- Overhung pin that joins a push-pull link to a 50 mm lever in a robot's arm drive.
- Datum: middle of the lever's boss, which is steel, 9 mm thick, with a 10.47 mm bore.
- On one side, from the boss's face outward, come a shim of about 0.5 mm, 8.1 mm inside and 10 mm outside, then the link's two ball bearings: 8 mm bore, 12 mm wide together with their spacer.
- A disc with a 3.4 mm hole must clamp shim and inner rings against the boss side.
- The link pulls and pushes with up to 1,850 N at the middle of the bearings, 11 mm from the datum.
- The bearings must slide on by hand, and the pin must have no play in the lever.
- Dry, indoors. 1,800 a year.

The load acts 6.5 mm beyond the boss's face, so the pin bends with 1,850 × 6.5 = 12 N m. On an 8 mm journal that is 240 MPa, reversing, before the notch effect of the step. I take 42CrMo4, turned, then hardened and tempered to 1,100 MPa and ground on both fits. It bears about 480 MPa reversing.

A sharp corner between step and journal would raise the stress about 2.3 times, to 550 MPa, and under the full load the pin would crack there in time. So the corner has a 0.5 mm radius, sunk 0.5 mm into the step's face so that the shim still lies flat. The bending there is then 1,850 × 7 = 13 N m, or 260 MPa, and with a notch factor of 1.7 about 440 MPa, which holds. The groove is 0.6 mm wide and leaves a land of 0.35 mm round it for the shim.

The part in the lever is 10.5 mm across, 0.03 mm over its bore, so it presses in without play. It goes in from behind until a 13 × 1.2 mm head stops it. The step from 10.5 to 8 mm lies level with the boss's face and backs the shim.

The journal is ground to 7.99 mm for a sliding fit. It ends 0.3 mm short of the outer bearing's face, so the disc clamps the rings and not the pin. An M3 thread, 7 mm deep, takes the disc's screw. Even its drilled end stops nearly 3.5 mm short of the groove's floor, where the bending is highest.

CAD program (OpenSCAD, mm):

```openscad
// Link pin.

$fn = 96;

BOSS_W = 9;
CLAMP_GAP = 0.3;
LINK_EYE_W = 12;
LINK_BEARING = [8, 16, 5];
LINK_SHIM = [8.1, 10, 0.5];  // the shim is chosen so that the link lies square on both its pins
LINK_AT = BOSS_W / 2 + LINK_SHIM[2] + LINK_EYE_W / 2;
PIN_D = 10.5;  // the link pin's pressed part
PIN_HEAD = [13, 1.2];  // and its head
PIN_GROOVE = [0.6, 0.5];  // in the step's face, round the journal: width, and depth, which is also the radius at the journal's root
PIN_CHAMFER = 0.3;
TIGHT = 0.01;
LINK_THREAD = [3, 7];
THREAD_PITCH = 0.5;
eps = 0.01;

PIN_BACK = -BOSS_W / 2;
LINK_OUT = LINK_AT + LINK_EYE_W / 2;
LINK_PIN_R = (LINK_BEARING[0] - TIGHT) / 2;
LINK_END = LINK_OUT - CLAMP_GAP;
GROOVE_R = LINK_PIN_R + PIN_GROOVE[0];
GROOVE_H = BOSS_W / 2 - PIN_GROOVE[1];

// A blind thread with its drilled end, from z = 0 down.
module tapped(d, depth) {
    core = d - THREAD_PITCH;
    deep = depth + 3 * THREAD_PITCH;
    rotate_extrude()
        polygon([
            [0, eps], [d / 2, eps], [d / 2, -depth], [core / 2, -depth],
            [core / 2, -deep], [0, -deep - 0.3 * core]
        ]);
}

module link_pin_profile() {
    c = PIN_CHAMFER;
    head_r = PIN_HEAD[0] / 2;
    head_z = PIN_BACK - PIN_HEAD[1];
    root_r = PIN_GROOVE[1];
    polygon([
        [0, head_z],
        [head_r - c, head_z], [head_r, head_z + c],
        [head_r, PIN_BACK],
        [PIN_D / 2, PIN_BACK],
        [PIN_D / 2, BOSS_W / 2 - c], [PIN_D / 2 - c, BOSS_W / 2],
        [GROOVE_R, BOSS_W / 2],
        [GROOVE_R, GROOVE_H],
        // the radius at the journal's root
        for (i = [0 : 16])
            let (a = 270 - 90 * i / 16)
                [LINK_PIN_R + root_r + root_r * cos(a), GROOVE_H + root_r + root_r * sin(a)],
        [LINK_PIN_R, LINK_END - c], [LINK_PIN_R - c, LINK_END],
        [0, LINK_END]
    ]);
}

module link_pin() {
    difference() {
        rotate_extrude() link_pin_profile();
        translate([0, 0, LINK_END]) tapped(LINK_THREAD[0], LINK_THREAD[1]);
    }
}

link_pin();
```
